Please draw the bottom member of the door frames on our air shower. People step on it, and the shut door seals against it. Two per cabin, 600 a year.

Datum: the base pan's top and the frame's outer face. The frame is 70 deep and stands in an opening 800 wide, with 1.5 free at each side. The jambs are folded channels whose face ends 50 from the side of that opening, with a rebate 44 deep and a stop 15 high; they meet the sill at 45° and all of it is polished. The leaf is 40 thick and its lower edge hangs at 52.5. A bearer, 700 long, lies under the sill from 3 to 48 behind the outer face, with its top at 48.8. The base pan's edge is flush with the outer face, and its top is rounded there to a radius of 3. Behind the frame the floor of the cabin is at 50. Take 1500 N from one foot anywhere. Mops, shoes and isopropanol are the daily diet.

The door's seal must run round the corners without a step, so the sill repeats the jambs' profile: a 50 face, a 44 ledge and a 15 stop. The ledge leaves 2.5 under the leaf, and its depth leaves 4 behind it for the seal.

It is one strip of 1.2 mm 304, folded four times to an inside radius of 2.5. Stainless needs no coating that shoes could wear through. The thin sheet is not left to carry a foot alone. The ledge lies on the bearer, the step up to the stop rises over the bearer's rear edge, and the inner leg runs right down to the base pan. The outer leg ends at the same height, but over the pan's rounded edge, 0.6 clear of it at the back and 3 at the front. It stiffens the front of the ledge and stands on nothing; silicone fills the gap.

The ends are mitred while the sheet is still flat. The laser follows the folded outline, so that the polished sides of sill and jamb meet all round the bends and a thin TIG seam closes them. The joint is polished afterwards.

The part in build123d (millimetres):

```python
"""Sill. It lies along z, from its middle; x runs up from the base pan's top, and y inward from the frame's outer face."""

from math import cos, radians, sin
from build123d import *

PASSAGE = 800
T = 1.2
FIT = 1.5
R_LONG = 2.5  # inside radius of the folds
CORNER = T + R_LONG
FRAME_DEPTH = 70
FRAME_FACE, REBATE, STOP = 50, 44, 15


def bent(points, t=T, radii=None):
    """Section of a folded sheet. The metal lies left of the line; each inside radius is t, or is taken from radii."""
    line = [Vector(p) for p in points]
    ways = [(b - a).normalized() for a, b in zip(line, line[1:])]
    lefts = [Vector(-w.Y, w.X) for w in ways]
    other = [p + (a + b) * (t / (1 + a.dot(b))) for p, a, b in zip(line, lefts[:1] + lefts, lefts + lefts[-1:])]
    with BuildSketch() as section:
        Polygon(*line, *reversed(other), align=None)
        for k, r in enumerate(radii or [t] * (len(line) - 2), 1):
            inner, outer = (other[k], line[k]) if ways[k - 1].cross(ways[k]).Z > 0 else (line[k], other[k])
            fillet(section.vertices().sort_by_distance(inner)[0], r)
            fillet(section.vertices().sort_by_distance(outer)[0], r + t)
    return section.sketch


def ring(radius, count, start=0):
    return [(radius * cos(radians(start + 360 * k / count)), radius * sin(radians(start + 360 * k / count))) for k in range(count)]


Z = Vector(0, 0, 1)


def frame_line(back):
    """The polished side of a frame member, whose legs end at x = back."""
    wide = FRAME_FACE + STOP
    return [(back, 0), (FRAME_FACE, 0), (FRAME_FACE, REBATE), (wide, REBATE), (wide, FRAME_DEPTH), (back, FRAME_DEPTH)]


def mitre_waste():
    """What the laser takes from an end at z = 0. It cuts square to the sheet, so that the polished sides of two members meet all round the folds."""
    line = [Vector(p) for p in frame_line(FIT)]
    ways = [(b - a).normalized() for a, b in zip(line, line[1:])]
    stations = [(line[0] - ways[0] * CORNER, ways[0]), (line[0], ways[0])]
    for corner, a, b in zip(line[1:], ways, ways[1:]):
        radius = CORNER if a.cross(b).Z > 0 else R_LONG
        stations += [(corner + (b * (1 - c) - a * (1 - s)) * radius, a * c + b * s) for c, s in ring(1, 12)[:4]]
    stations += [(line[-1], ways[-1]), (line[-1] + ways[-1] * CORNER, ways[-1])]
    sections = []
    for spot, along in stations:
        across, cut = Z.cross(along) * T, Z * max(spot.X, FIT)
        sections.append(Wire.make_polygon([spot - across - Z, spot + across * 2 - Z, spot + across * 2 + cut, spot - across + cut]))
    return Solid.make_loft(sections, ruled=True)


length = PASSAGE
back = 0

waste = Pos(0, 0, -length / 2) * mitre_waste()
with BuildPart() as part:
    extrude(bent(frame_line(back), T, [R_LONG] * 4), length / 2, both=True)
    add([waste, waste.mirror(Plane.XY)], mode=Mode.SUBTRACT)

result = part.part
```
